Your piece is the cam of a torque-sensing pulley. z = 0 is its open mouth, positive toward the closed end.

Three rollers, 22 mm in diameter, sit at 0, 120 and 240 degrees on radial axes, with treads from radius 43.7 to 57.7. Their axes are at z = -2 at rest and rise 28 mm. In drive they push the cam clockwise, seen from its closed end. From 100 N m the cam must make at least 1,500 N of axial thrust in drive and 900 N in reverse. The rollers' carrier leaves a ring open between radii 44 and 60; its floor rises to z = -1, and its 53 mm hub must stop against the cam at z = 26.

A post passes through: 41.92 journal to z = 33, 50-tooth spline (module 0.8, 25 degrees) at 41 to 52, then a 44 mm washer holding the cam down at z = 52.5. For assembly the cam must sink 8 mm further.

A spring, 69 outside and 56 inside, pushes up with 1,240 N on a 1 mm washer at z = 57. A tool has six 6 mm pins on a 62.5 mm circle at 34, 71, 109, 206, 244 and 296 degrees. 20,000 a year.

Thrust sets the ramps. A lead of 360 mm a turn gives 2π x 100 / 0.36 = 1,745 N in drive, and 540 mm gives 1,164 N in reverse. Each of three notches has one flank of each, joined by a round apex. The apex lets a roller rise 31 mm, so the hubs meet at 28 mm first.

The body is an inverted cup, 118.5 mm outside and 96 mm inside at the mouth. Its wall of about 11 mm gives the rollers 10 mm of ramp. That is thick for pressure die casting, so I use gravity-cast A356, aged to T6, then turned and milled.

The central hub ends at z = 26. Its 42 mm pilot bore runs up to z = 41, 8 mm beyond the journal, which allows the sinking at assembly. The broached spline follows, with 1 mm lead-in chamfers.

A 55.5 mm spigot centres the spring. Six 6.5 mm holes through the top take the tool's pins.

The part in CadQuery (millimetres):

```python
"""Helix."""

import cadquery as cq
from math import acos, atan, cos, pi, radians, sin, tan

WALL = 5
BLEND = 3
CHAMFER = 0.5
HUB_TOP = 32
HUB_NOSE = 41
FIXED_HUB_L = 14
ROLLERS = 3
ROLLER_D = 22
PIN_H = 32
HELIX_D, HELIX_H, SHOULDER_H, FLAT_D = 118.5, 66, 50.5, 79
OPENING_D, OPENING_DEPTH, THROAT_D = 49.5, 3.5, 44.5
SHOULDER_BLEND, FLAT_BLEND, OPENING_BLEND = 3, 4, 1.5
HOLE_D, HOLE_SINK_D, HOLE_CIRCLE, HOLE_AT = 6.5, 7.2, 62.5, (34, 71, 109, 206, 244, 296)  # uneven
MARK_D, MARK_R, MARK_AT = 2, 28, 274
DRIVE_LEAD, BRAKE_LEAD = 360, 540  # mm a turn: ramps of 44 and 55 degrees at the outer face
STROKE, APEX_RISE, CAM_PLAY = 28, 31, 0.05  # the hubs meet before the rollers have risen to the apex
LOBE_GAP, LOBE_EDGE = 1, 1  # at full stroke the lobes' rounded ends stop just over the pocket's floor
HELIX_BORE, CEILING_D, CEILING_H, HELIX_DRAFT = 96, 76, 58, 2
HELIX_HUB_D = 52.5
PILOT_L = 7
THROAT_FLOOR = 52.5
SPIGOT_D, SPIGOT_L = 55.5, 6  # centres the spring and the slip washer
SINK = 8  # the compressor pushes the helix down so far, which lays the retaining ring free
NOSE_D = 38
FLANGE_T = 4
NUT_Z = 1
NUT_H = 9
JOURNAL_D = 42
TEETH = 50
MODULE = 0.8
PRESSURE_ANGLE = 25
TIP_PLAY = 0.2
TOOTH_CHAMFER = 1  # on the ends that meet first
SHIM = (52, 42, 1)  # DIN 988; sets how high the belt rides
RECESS_DEPTH = HUB_NOSE + FLANGE_T
FIXED_HUB_TOP = RECESS_DEPTH + FIXED_HUB_L
FIXED_Z = NUT_Z + NUT_H + FIXED_HUB_TOP
MOVABLE_Z = FIXED_Z + SHIM[2]
HELIX_Z = MOVABLE_Z + WALL + STROKE + LOBE_GAP
HELIX_HUB_H = MOVABLE_Z + HUB_TOP + STROKE - HELIX_Z  # the hubs meet at full stroke
APEX_H = MOVABLE_Z + PIN_H + APEX_RISE - HELIX_Z
APEX_ANGLE = 360 * APEX_RISE / DRIVE_LEAD
NOTCH_R, RAMP_DROP = ROLLER_D / 2 + CAM_PLAY, APEX_H + ROLLER_D / 2
PILOT_TOP = HELIX_HUB_H + PILOT_L + SINK
SPLINE_D = MODULE * (TEETH + 2)
SPLINE_BORE = MODULE * (TEETH - 2)


def lean(height, angle):
    return height * tan(radians(angle))


def polar(radius, angle):
    return radius * cos(radians(angle)), radius * sin(radians(angle))


def turned(*corners):
    """A revolve about z through corners (r, z) or (r, z, fillet radius)."""
    points = [corner[:2] for corner in corners]
    section = cq.Sketch().polygon(points + points[:1])
    for r, z, radius in (corner for corner in corners if len(corner) == 3):
        section = section.vertices(cq.selectors.NearestToPointSelector((r, z, 0))).fillet(radius).reset()
    return cq.Workplane("XZ").placeSketch(section).revolve(360, (0, 0, 0), (0, 1, 0))


def ramp_point(s, lead, drop, radius, swing=None):
    """Where a roller touches a notch that lies on +x: at s along the roller's axis, with its centre so far below the apex.
    lead is + on the drive ramp and - on the braking ramp; swing, 0 to 1, goes round the apex from one to the other."""
    slope = lambda mm_a_turn: atan(mm_a_turn / (2 * pi * s))
    tilt = slope(lead) if swing is None else slope(DRIVE_LEAD) * (1 - swing) - slope(BRAKE_LEAD) * swing
    turn = cq.Location((0, 0, 0), (0, 0, 1), -360 * drop / lead)
    return (turn * cq.Location((s, -radius * sin(tilt), APEX_H - drop + radius * cos(tilt)))).toTuple()[0]


def notch(radius):
    """The room that a roller sweeps up the drive ramp, round the apex and down the braking ramp."""
    steps = [k / 8 for k in range(9)]
    drive = [(DRIVE_LEAD, RAMP_DROP * t, radius) for t in steps]
    apex = [(DRIVE_LEAD, 0, radius, t) for t in steps]
    brake = [(-BRAKE_LEAD, RAMP_DROP * t, radius) for t in steps]
    rooms = []
    for run in (drive, apex, brake):
        lines = [[ramp_point(s, *at) for s in (HELIX_BORE / 2 - BLEND, HELIX_D / 2 + BLEND)] for at in run]
        rooms.append(cq.Solid.makeLoft([
            cq.Wire.makePolygon([a, b, (b[0], b[1], -ROLLER_D), (a[0], a[1], -ROLLER_D)], close=True)
            for a, b in lines]))
    return rooms[0].fuse(*rooms[1:]).clean()


def helix_inside():
    """The corners of the helix's inside, from its mouth over the spring's milled seat to the end of its hub."""
    step = CEILING_H - SPIGOT_L
    return [(HELIX_BORE / 2, 0), (HELIX_BORE / 2 - lean(SHOULDER_H - WALL, HELIX_DRAFT), SHOULDER_H - WALL, FLAT_BLEND),
            (CEILING_D / 2, CEILING_H - BLEND), (CEILING_D / 2, CEILING_H), (SPIGOT_D / 2, CEILING_H), (SPIGOT_D / 2, step),
            (HELIX_HUB_D / 2, step - BLEND, BLEND), (HELIX_HUB_D / 2 - lean(step - BLEND - HELIX_HUB_H, HELIX_DRAFT), HELIX_HUB_H)]


def flank(tip_d):
    """Root, pitch point and tip of the involute flank of a spline tooth on +x."""
    pitch_d = MODULE * TEETH
    involute = lambda d: tan(angle := acos(pitch_d * cos(radians(PRESSURE_ANGLE)) / d)) - angle
    half = lambda d: pi * MODULE / 2 / pitch_d + involute(pitch_d) - involute(d)
    return [(d / 2 * cos(half(d)), d / 2 * sin(half(d))) for d in (NOSE_D - TIP_PLAY, pitch_d, tip_d)]


def spline_teeth(side, length):
    other = [(x, -y) for x, y in side]
    tooth = (
        cq.Workplane("XY")
        .moveTo(*other[0])
        .threePointArc(other[1], other[2])
        .lineTo(*side[2])
        .threePointArc(side[1], side[0])
        .close()
        .extrude(length)
        .val()
    )
    return cq.Workplane("XY").polarArray(0, 0, 360, TEETH).eachpoint(lambda loc: tooth.moved(loc))


step, core = HELIX_H - OPENING_DEPTH, SPLINE_BORE / 2
helix = turned(*helix_inside(),
               (JOURNAL_D / 2 + CHAMFER, HELIX_HUB_H), (JOURNAL_D / 2, HELIX_HUB_H + CHAMFER), (JOURNAL_D / 2, PILOT_TOP),  # pilot
               (core + TOOTH_CHAMFER, PILOT_TOP), (core, PILOT_TOP + TOOTH_CHAMFER), (core, THROAT_FLOOR),  # spline
               (THROAT_D / 2, THROAT_FLOOR), (THROAT_D / 2, step - CHAMFER), (THROAT_D / 2 + CHAMFER, step),  # stepped opening
               (OPENING_D / 2, step, OPENING_BLEND), (OPENING_D / 2, HELIX_H, CHAMFER),
               (FLAT_D / 2, HELIX_H, FLAT_BLEND), (HELIX_D / 2, SHOULDER_H, SHOULDER_BLEND), (HELIX_D / 2, 0))  # outside

room = notch(NOTCH_R)
helix = helix.cut(
    cq.Workplane("XY").polarArray(0, APEX_ANGLE, 360, ROLLERS).eachpoint(lambda loc: room.moved(loc))
)
helix = helix.edges("<Z and (not %CIRCLE)").fillet(LOBE_EDGE)
helix = helix.cut(spline_teeth(flank(SPLINE_D + TIP_PLAY), HELIX_H))
helix = (
    helix.faces(">Z")
    .workplane(origin=(0, 0, HELIX_H))
    .pushPoints([polar(HOLE_CIRCLE / 2, a) for a in HOLE_AT])
    .cskHole(HOLE_D, HOLE_SINK_D, 90)
)
mark = cq.Solid.makeCone(  # index mark over a notch
    MARK_D / 2, 0, MARK_D / 2, pnt=cq.Vector(*polar(MARK_R, MARK_AT), HELIX_H), dir=cq.Vector(0, 0, -1)
)
helix = helix.cut(cq.Workplane(obj=mark))

result = helix
```
